This wall parts a cleaning robot's wet rear from its electronics and ties the upper frame together. 4,000 a year; splashes behind.

Datum: centre plane, floor, and the uprights' rear faces, on which it lies.
- Floor plate at 172 mm, top cover's underside at 636.5.
- Uprights: M4 at ±192, heights 230, 440, 600.
- Shell's inner flanks: ±253.9 at height 183, ±219.5 at 630, at the datum; they open outward by 1.4° toward the rear. M4 screws 38 behind the datum, heights 260, 400, 550.
- Handle rails inside the flanks: M5 at 18 and 42 behind (height 618) and 30 behind (581). Each takes 100 N, 322 mm above the screws' centre.
- Fan, in front: centre −88/565, inlet 60, three M4 on radius 55, one of them straight above the centre.
- Computer, in front: M4 at 85 ± 50, 530 ± 35.
- Tank tray: 4.2 mm screws at ±219/385, height varying by 3.
- Tanks start 5.9 behind.
- Cables pass at both sides: two each at 142/622 and 217/456, one each at −231/325, 231/351 and 233/300.

The wall must close a large area and carry screws on two leaning flanks. One laser-cut sheet with a bent flange at each side does both. I choose 1.9 mm DC01, powder coated; it leaves 4 mm to the tanks.

The flanges run 54 mm back and follow the flanks' lean, so shell and rails lie flat on them. The shell's screws and the uprights' get pressed-in M4 nuts, because their backs can't be reached later.

The handle's load is the worst one. 100 N at 322 mm is 32 N m on three screws, and the farthest takes about 630 N. On 5 mm of screw and 1.9 mm of sheet that is 66 MPa.

The tray's holes are slots, 4.5 by 10.5 mm, for the tanks' scatter in height. Between the rails the top edge ends 1 mm under the cover. Cable holes are 16 and 6.5 mm, for rubber grommets.

The part in OpenSCAD (millimetres):

```openscad
/* Bulkhead. Parts the wet rear from the dry front, up to the top cover; its flanges lean with the flanks, and carry the rails.

x runs to the robot's left from the centre plane, y to the rear, z up from the floor; the uprights' rear faces lie at y = -63.9. */

$fn = 96;
eps = 0.1;

SIDES = [1, -1];
WALL = 3;
SHEET = 1.9;
PLATE = 3.04;
CLINCH_4 = 5.4;
BODY_Z0 = 222;
BODY_FLANK = 256;
FLANK_LEAN = 4.4;
FLANK_SWEEP = 1.4;
SHELL_WALL = 3.5;
SHELL_SCREWS = [for (z = [260, 400, 550]) [-26, z]];  // y, z on the flank
DECK_Z = 639.5;
RAIL_X = [157, 209];
RAIL_SCREWS = [[-46, 618], [-22, 618], [-34, 581]];  // y, z on the flank
PLATEAU_Z = 175;
REAR_CAMERA_Z = 300;
TANK_PLAY = 3;
MAIN_Z = 172;  // top of the main plate
BULKHEAD_Y = -62;
FRAME_TOP = DECK_Z - WALL;
UPRIGHT_BACK = [for (z = [230, 440, 600]) [192, z]];
CLEAN_TANK = [226, 150, 105, MAIN_Z, 370];
FULL_AT = [-12, 351];
TRAY_SCREWS = [for (s = SIDES) [s * 219, 385]];
FAN_AT = [-88, 565];
FAN_SCREW_R = 55;
COMPUTER_AT = [85, 530];
COMPUTER_SCREWS = [for (a = SIDES, b = SIDES) COMPUTER_AT + [a * 50, b * 35]];
BULKHEAD_HOLES = [[142, 622], [217, 456]];
SONAR_HOLE = [-231, 325];
SENSOR_HOLE = [231, FULL_AT[1]];
CAMERA_HOLE = [233, REAR_CAMERA_Z];

FAN_SCREWS = [for (a = [90, 210, 330]) FAN_AT + FAN_SCREW_R * [cos(a), sin(a)]];

face = BULKHEAD_Y - SHEET;
low = PLATEAU_Z + 8;
high = FRAME_TOP - PLATE - 3.5;

function flank_x(y, z) = BODY_FLANK - (z - BODY_Z0) * tan(FLANK_LEAN) + y * tan(FLANK_SWEEP);
function corner(z) = flank_x(face, z) - SHELL_WALL;
function arc(centre, r, from, to, steps = 24) =
    [for (i = [0:steps]) let (a = from + (to - from) * i / steps) centre + r * [cos(a), sin(a)]];
function paired(places) = [for (s = SIDES, p = places) [s * p[0], p[1]]];

// A symmetric outline from the corners of its +x half.
function both(half) = concat(half, [for (i = [len(half) - 1:-1:0]) [-half[i][0], half[i][1]]]);

module both_sides() {
    children();
    mirror([1, 0, 0]) children();
}

// Stands a profile of x and z up in the web, from its rear face to its front face.
module across(over = 0) {
    translate([0, face + SHEET + over, 0])
        rotate([90, 0, 0])
            linear_extrude(SHEET + 2 * over)
                children();
}

module holes(d, places) {
    for (p = places) translate(p) circle(d = d);
}

module oval(width, height) {
    hull()
        for (s = SIDES)
            translate([0, s * (height - width) / 2]) circle(d = width);
}

module web() {
    across()
        polygon(both([
            [CLEAN_TANK[0] - 2, MAIN_Z],
            [CLEAN_TANK[0] - 2, low - 4],
            [corner(low) - 7, low - 4],
            [corner(high) - 7, high + 3],
            [RAIL_X[0] - 2, high + 3],
            [RAIL_X[0] - 2, FRAME_TOP - 1]
        ]));
}

// Bent sheet, with an inside radius of its thickness.
module flange() {
    sweep = atan(tan(FLANK_SWEEP) * cos(FLANK_LEAN));
    bend = 2 * SHEET * [-cos(sweep) / (1 + sin(sweep)), 1];
    tip = [54 * tan(sweep), 54];
    translate([corner(low), face, low])
        rotate([0, -FLANK_LEAN, 0])
            linear_extrude(high - low)
                polygon(concat(
                    [[-20, 0]],
                    arc(bend, 2 * SHEET, -90, -sweep),
                    [tip, tip + SHEET * [-cos(sweep), sin(sweep)]],
                    arc(bend, SHEET, -sweep, -90),
                    [[-20, SHEET]]
                ));
}

// Holes square to the left flank, from its skin inward.
module flank_holes(d, places) {
    for (p = places)
        translate([flank_x(p[0], p[1]), p[0], p[1]])
            rotate([0, atan2(1 / cos(FLANK_SWEEP), tan(FLANK_LEAN)), -FLANK_SWEEP])
                translate([0, 0, -8])
                    cylinder(d = d, h = 8);
}

difference() {
    union() {
        web();
        both_sides() flange();
    }
    both_sides() {
        flank_holes(CLINCH_4, SHELL_SCREWS);
        flank_holes(5.2, RAIL_SCREWS);
    }
    across(eps) {
        holes(CLINCH_4, paired(UPRIGHT_BACK));
        holes(4.5, concat(FAN_SCREWS, COMPUTER_SCREWS));
        holes(60, [FAN_AT]);
        holes(16, BULKHEAD_HOLES);
        holes(6.5, [SONAR_HOLE, SENSOR_HOLE, CAMERA_HOLE]);
        for (p = TRAY_SCREWS) translate(p) oval(4.5, 4.5 + 2 * TANK_PLAY);
    }
}
```
